A robotic mower drives nose first up to its dock. This upright tower carries the dock's electronics. x points forward from the mower, y left, z up from the ground (mm).

- Base plate: top at z = 9; 4.2 mm thread-forming screws rise at (505, ±78) and (524, ±32).
- Two spring contacts, 12 wide, seated at (460, ±46, 176) with 2.9 mm screws, reach rearward.
- Upright board, 110 x 104 x 1.6: rear face x = 498, lower edge z = 62.
- A cover drops over the tower, leaving y = ±111 inside at z = 250. Its latches sit at x = 482, z = 88, y = ±114, with 2.9 mm screws along y.
- Supply grommet: 14 mm hole, 3 mm wall, in front at y = 0, z = 36. Boundary wire: 8 mm hole at (515, −16).
- The mower's nose reaches x = 454 at z = 134, and slopes back above.
- The mower may push with 100 N at z = 130.
- Outdoors; 20,000 a year.

The tower has to reach over the nose to hold the contacts, yet stay open for a board that drops in from above. I make it a 3 mm shell in black PP, which takes weather and thread-forming screws. One moulding replaces post, box and brackets.

The rear wall leans back over the nose and bows forward in the middle, by 22 mm at the foot and 14 mm higher up, to follow the nose's round front. The shell is open above, down to a sloping rim, and the mould opens upward. Only the latch bosses and the grommet's hole need slides.

Ribs with slots take the board's lower edge, with funnels above that catch it, and end stops centre it. The contacts stand on tall bosses, cored from below to keep the walls even, and pass out through windows 16 mm wide.

A push of 100 N, 121 mm above the plate, tips the tower about its front edge. The two rear screws, 34 mm behind that, then hold about 150 N each.

CAD program (build123d, mm):

```python
"""Tower. Screwed to the plate; it holds the board upright, and the two sprung contacts, which reach out through windows."""

import math
from build123d import *

WALL = 3
DRAFT = 1.2
SHUT_OFF = 3.5
BOSS = 8.4
PILOT = 3.4
SMALL_PILOT = 2.3
BOARD_T = 1.6
GROMMET_HOLE = 14
SIDES = (-1, 1)  # right, left


def pairs(*places):
    """Each place on the right and on the left."""
    return [(x, s * y) for x, y in places for s in SIDES]


PLATE_TOP = 9
CONTACT_Y = 46
LATCH_AT = (482, 88)
LATCH_Y = 114
TOWER_WALL = [(344.5, 275, -10), (346, 231, -10), (420, 204, 14), (478, -2, 22)]  # x and z at the sides, and how far the middle stands from them
TOWER_FOOT, TOWER_TOP = [(320, 106), (519, 106), (539, 52)], [(325, 247.6), (358, 236.4), (363, 250), (460, 212), (500, 110), (506, 80), (600, 80)]
TOWER_CHANNEL = (496, 21, 14, 70)  # in each side of the foot: x, width, depth and top
TOWER_SCREWS, WIRE_HOLE, SUPPLY_Z = pairs((505, 78), (524, 32)), (515, -16), 36
DOCK_BOARD_AT, DOCK_BOARD, DOCK_SLOTS = (498, 0, 62), (110, 104), (-30, 30)
LEAF_X = 460
LEAF_Z = 176
LEAF_W = 12


def tan(degrees):
    return math.tan(math.radians(degrees))


def both_sides(half):
    """A left half's points, followed by their mirror images."""
    return [*half, *((x, -y) for x, y in reversed(half) if y)]


def outline(points, z=0, r=0, grow=0):
    """A level polygon with corners of radius r (one for all, or a list), grown all round."""
    turn = math.copysign(1, sum(a[0] * b[1] - b[0] * a[1] for a, b in zip(points, [*points[1:], points[0]])))
    corners, edges = [], []
    for k, (point, radius) in enumerate(zip(points, r if isinstance(r, list) else [r] * len(points))):
        at, before, after = Vector(*point, z), Vector(*points[k - 1], z), Vector(*points[(k + 1) % len(points)], z)
        a, b = (at - before).normalized(), (after - at).normalized()
        bend = math.acos(max(-1, min(1, a.dot(b))))
        at += (a + b).cross(Vector(0, 0, turn)) / (1 + a.dot(b)) * grow
        radius = radius and max(radius + grow * math.copysign(1, a.cross(b).Z * turn), 0.4)
        reach = radius * math.tan(bend / 2)
        corners.append([at - a * reach, at + (b - a).normalized() * radius * (1 / math.cos(bend / 2) - 1), at + b * reach] if radius else [at])
    for corner, following in zip(corners, [*corners[1:], corners[0]]):
        edges += [Edge.make_three_point_arc(*corner)] if len(corner) > 1 else []
        edges.append(Edge.make_line(corner[-1], following[0]))
    return Wire(edges)


def between(*levels):
    """The solid through outlines of like edges: flat where these are straight, and ruled where they are round."""
    sides = [Face(Wire.make_polygon([a @ 0, a @ 1, b @ 1, b @ 0])) if a.geom_type == GeomType.LINE else Shell.make_loft([Wire([a]), Wire([b])], ruled=True).face()
             for low, high in zip(levels, levels[1:]) for a, b in zip(low.edges(), high.edges())]
    return Solid(Shell([Face(levels[0]), *sides, Face(levels[-1])]))


def prism(points, z0, z1, r=0, grow=0, draft=DRAFT):
    """That outline at z0, narrowing toward z1 by the draft."""
    if not draft:
        return Solid.extrude(Face(outline(points, z0, r, grow)), (0, 0, z1 - z0))
    return between(outline(points, z0, r, grow), outline(points, z1, r, grow - abs(z1 - z0) * tan(draft)))


def oblong(length, width, at=(0, 0)):
    return [(at[0] + i * length / 2, at[1] + k * width / 2) for i, k in ((-1, -1), (1, -1), (1, 1), (-1, 1))]


def pins(places, d, tip, root, draft=0.6):
    """Upright bosses or core pins, d across at the tip and wider toward the root."""
    length = abs(tip - root)
    planes = [Plane((x, y, tip), x_dir=(1, 0, 0), z_dir=(0, 0, root - tip)) for x, y in places]
    return [Solid.make_cone(d / 2, d / 2 + length * tan(draft), length, at) if draft else Solid.make_cylinder(d / 2, length, at) for at in planes]


def holes(places, d, z0, z1):
    return pins(places, d, z0, z1, 0)


def rib(a, b, tip, root, t=1.4):
    """An upright rib from a to b, t thick at its tip."""
    side = Vector(b[1] - a[1], a[0] - b[0]).normalized() * t / 2
    return prism([(p[0] + s * side.X, p[1] + s * side.Y) for p, s in ((a, 1), (b, 1), (b, -1), (a, -1))], tip, root, draft=-0.6)


def across(profile, half, r=0):
    """A side view of (x, z), drawn out to both sides."""
    return Solid.extrude(Plane.XZ.offset(-half) * Face(outline(profile, 0, r)), (0, -2 * half, 0))


CENTRE = [(0, 0)]


def board_slots(x, places, tip, root, stop, reach=(8, 8)):
    """Ribs across an upright board, each with a slot for its edge as deep as stop; a funnel catches the board 3 mm to either side."""
    out = math.copysign(1, tip - root)
    return [rib((x - reach[0], y), (x + BOARD_T + reach[1], y), tip, root, 1.6) - between(
        *(outline(oblong(BOARD_T + play, 8, (x + BOARD_T / 2, y)), z) for z, play in ((stop, 0.1), (tip - 4 * out, 0.35), (tip + 0.1 * out, 6.4)))) for y in places]


def tower_body(inset):
    def section(y):
        points = [(x + bow * (1 - (y / 110) ** 2), z) for x, z, bow in TOWER_WALL]
        return Plane.XZ.offset(-y) * outline([*points, (620, points[-1][1]), (620, points[0][1])], 0, [0, 4, 30, 0, 0, 0], -inset)
    plan = prism(both_sides(TOWER_FOOT), PLATE_TOP + inset, 265, [0, 12, 80, 80, 12, 0], -inset, -1)
    x, width, depth, top = TOWER_CHANNEL
    channels = [prism(oblong(width, 2 * depth, (x, s * TOWER_FOOT[0][1])), PLATE_TOP - 1, top + inset, 2, inset) for s in SIDES]
    return (Solid.make_loft([section(y) for y in (-120, 0, 120)]) & plan).cut(*channels).solid()


def above_tower(drop=0):
    return across([*((x - drop, z - drop) for x, z in TOWER_TOP), (600, 300), (300, 300), (300, TOWER_TOP[0][1])], 200)


LEAF_SCREWS = pairs((LEAF_X, CONTACT_Y))


def leaf_windows(z0=120, z1=210):
    return [prism(oblong(18, LEAF_W + 4, (LEAF_X - 16, y)), z1, z0, grow=(z1 - LEAF_Z) * tan(SHUT_OFF), draft=SHUT_OFF) for _, y in LEAF_SCREWS]


def leaf_cores():
    """They hollow the contacts' bosses from below."""
    return pins(LEAF_SCREWS, 5.2, LEAF_Z - 14.5, 90, 0.6)


LATCH_PLACES = [Location(Plane((LATCH_AT[0], s * LATCH_Y, LATCH_AT[1]), x_dir=(1, 0, 0), z_dir=(0, s, 0))) for s in SIDES]


def latch_pilots():
    return [place * pins(CENTRE, SMALL_PILOT - 0.1, -11, 1, 0.5)[0] for place in LATCH_PLACES]


def supply_hole(length=14):
    """It widens outward, so that its slide draws and the grommet's lip finds its way in."""
    inside = 7
    return Solid.make_cone(GROMMET_HOLE / 2 - (inside - WALL) * tan(DRAFT), GROMMET_HOLE / 2 + (length - inside + WALL) * tan(DRAFT), length, Plane((TOWER_FOOT[-1][0] - inside, 0, SUPPLY_Z), z_dir=(1, 0, 0)))


x, _, z = DOCK_BOARD_AT
with BuildPart() as room:
    add(tower_body(WALL))
    add([*pins(TOWER_SCREWS, BOSS, PLATE_TOP + 14, PLATE_TOP), *pins(LEAF_SCREWS, 9.5, LEAF_Z, 60), *board_slots(x, DOCK_SLOTS, z + 16, PLATE_TOP, z, (40, 7)),
         *(rib((x - 40, s * (DOCK_BOARD[0] / 2 + 1)), (x + 8, s * (DOCK_BOARD[0] / 2 + 1)), z + 16, PLATE_TOP) for s in SIDES)], mode=Mode.SUBTRACT)
with BuildPart() as tower:
    add(tower_body(0))
    add(above_tower(), mode=Mode.SUBTRACT)
    add(room.part, mode=Mode.SUBTRACT)
    add([place * pins(CENTRE, 7.5, 0, -8, 1)[0] for place in LATCH_PLACES])
    add([*leaf_windows(), *latch_pilots(), supply_hole(), *holes([WIRE_HOLE], 8, PLATE_TOP - 1, PLATE_TOP + 4)], mode=Mode.SUBTRACT)
    add([*pins(TOWER_SCREWS, PILOT - 0.1, PLATE_TOP + 15, PLATE_TOP - 1, 0.5), *pins(LEAF_SCREWS, SMALL_PILOT - 0.1, LEAF_Z - 13, LEAF_Z + 1, 0.5), *leaf_cores()], mode=Mode.SUBTRACT)

result = tower.part
```
